The power of the lens in use is read from this printed layer, which turns with a clear lens disc. It lies flat on the disc's rear face. Measured from the disc's axis, a 9.4 mm hub passes through it, and a key 3 mm wide and 0.5 mm high runs out to radius 8.5 to set its angle. The 28 numbers stand at radius 12.5, each opposite its lens, and are lit from the front and read from behind through a 6 mm magnifier. The lenses begin at radius 15.2 and must stay uncovered. A fixed sleeve lies 1.2 mm behind the disc's face and must not be touched. There is no load beyond handling; 40,000 are wanted every year.

Light has to come through the numbers, so this is clear polyester printed black round them. Printing flat sheet and cutting it with a matched punch and die is cheaper than moulding or marking figures on the disc. A steel-rule die costs less but cuts only to about ±0.25 mm: the 9.5 mm hole could come out at 9.25 mm and not pass the 9.4 mm hub.

The film is 0.2 mm thick: stiff enough to lay down flat, and 1 mm clear of the sleeve. Its outer diameter is 29 mm, which leaves 0.7 mm to the lenses and a 4 mm band centred on the numbers. At radius 12.5 each number has 2.8 mm of arc, hence the magnifier.

The centre is a keyhole: a 9.5 mm hole for the hub and a notch 3.1 mm wide out to radius 8.6 for the key. Right side up, it can go on at only one angle, so a number cannot be paired with the wrong lens. Adhesive then holds it.

The part in CadQuery (millimetres):

```python
"""Number film."""

import cadquery as cq

PLAY = 0.1
DISC_HUB_D = 9.4
NUMBER_R, NUMBER_W, NUMBER_T, FILM_KEY_W, FILM_KEY_R = 12.5, 4, 0.2, 3, 8.5

key = (
    cq.Workplane("XY")
    .box(FILM_KEY_R + PLAY, FILM_KEY_W + PLAY, NUMBER_T, centered=(False, True, False))
    .edges("|Z")
    .fillet(0.5)
)

film = (
    cq.Workplane("XY")
    .circle(NUMBER_R + NUMBER_W / 2)
    .circle((DISC_HUB_D + PLAY) / 2)
    .extrude(NUMBER_T)
    .cut(key)
)

result = film
```
